A small robot mop steers through a train of small spur gears, and this gear carries the motion between two of them.
- It turns freely at about 140 rpm, in both directions, on a fixed 2 mm steel pin between two bosses. The lower boss face is the datum, 4.8 mm across; the upper, 5.2 mm across, is at 10.4 mm.
- Driver: 22 teeth, module 0.5, 20°, acetal, 11.5 mm away, teeth from 5.6 to 10.2 mm.
- Driven: 42 teeth, same module, acetal, 16.5 mm away, teeth from 6.2 to 10.2 mm.
- Below the driver, on the same axis, sits a gear 13 mm across, from 0.6 to 5.6 mm.
- Tooth force up to 11 N, when an overload clutch slips.
- Greased; 100,000 a year.

The two centre distances both give 24 teeth. Since both neighbours are acetal, I mould this gear in PA6, so that unlike plastics rub.

The teeth are 4 mm wide and start 0.6 mm above the larger gear under the driver. Below them only a hub of 4.8 mm continues to the lower boss, which passes that gear easily. The whole gear is 10 mm long, leaving 0.4 mm of end play in all, and the 2.2 mm bore runs freely on the pin.

At 11 N the tooth root sees about 11 / (4 × 0.5 × 0.34) = 16 MPa, nearer 19 once the thinning for backlash is counted, which PA6 bears for an occasional slip.

A ring-shaped recess, 2.2 mm deep, leaves a 1.8 mm web and about 1.3 mm of rim under the teeth, so the section stays even. The gate sits on the web, outside the face that runs on the boss.

CAD program (CadQuery, mm):

```python
"""Small idler. Its origin is the foot of its hub, 0.2 mm above the lower boss face when the end play is shared evenly."""

from math import acos, cos, degrees, pi, radians, sin, tan
import cadquery as cq

DRAFT = 0.7


def polar(radius, angle, centre=(0, 0)):
    return (centre[0] + radius * cos(radians(angle)), centre[1] + radius * sin(radians(angle)))


FINE = 0.5
BACKLASH = 0.06
SMALL_TEETH = 24
GEAR_Z = 24
SPUR_Z = 30
SPUR_FACE = 4
GEAR_BORE = 2.2
GEAR_HUB = 4.8


def tooth_outline(module, teeth, z, thinned=BACKLASH, tip=1.0, root=1.3):
    """A 20 degree involute gear with one tooth on +x."""
    pitch = module * teeth / 2
    base, top, bottom = pitch * cos(radians(20)), pitch + tip * module, pitch - root * module
    involute = lambda r: tan(acos(min(base / r, 1))) - acos(min(base / r, 1))
    half = lambda r: degrees((pi * module / 2 - thinned) / (2 * pitch) + involute(pitch) - involute(r))
    fillet_top = bottom + 0.2 * module
    flank, step = (max(base, fillet_top), pitch, top), 360 / teeth
    outline = cq.Workplane("XY", origin=(0, 0, z)).moveTo(*polar(fillet_top, -half(fillet_top)))
    for middle in (k * step for k in range(teeth)):
        rise, fall = ([polar(r, middle + side * half(r)) for r in flank] for side in (-1, 1))
        heel, following = (polar(fillet_top, middle + angle) for angle in (half(fillet_top), step - half(fillet_top)))
        if base > fillet_top:
            outline = outline.lineTo(*rise[0])
        outline = outline.threePointArc(rise[1], rise[2]).lineTo(*fall[2]).threePointArc(fall[1], fall[0])
        if base > fillet_top:
            outline = outline.lineTo(*heel)
        outline = outline.threePointArc(polar(bottom, middle + step / 2), following)
    return outline.close()


fine_teeth = SMALL_TEETH
fine_from = SPUR_Z - GEAR_Z

top = SPUR_Z + SPUR_FACE - GEAR_Z
gear = tooth_outline(FINE, fine_teeth, fine_from).extrude(top - fine_from)

hub = cq.Workplane("XY").circle(GEAR_HUB / 2).extrude(fine_from, taper=-DRAFT)

room = FINE * (fine_teeth - 2.5) - 2.6
section = (
    cq.Sketch()
    .polygon([
        (GEAR_HUB / 2 + 0.3, fine_from),
        (room / 2, fine_from),
        (room / 2 - 0.1, top - 1.8),
        (GEAR_HUB / 2 + 0.4, top - 1.8),
        (GEAR_HUB / 2 + 0.3, fine_from),
    ])
    .vertices(">Y")
    .fillet(0.4)
)
groove = cq.Workplane("XZ").placeSketch(section).revolve(360, (0, 0, 0), (0, 1, 0))

bore = cq.Workplane("XY").circle(GEAR_BORE / 2).extrude(top)

result = (
    gear.union(hub)
    .cut(groove)
    .cut(bore)
    .faces("<Z")
    .edges(cq.selectors.RadiusNthSelector(0))
    .chamfer(0.2)
)
```
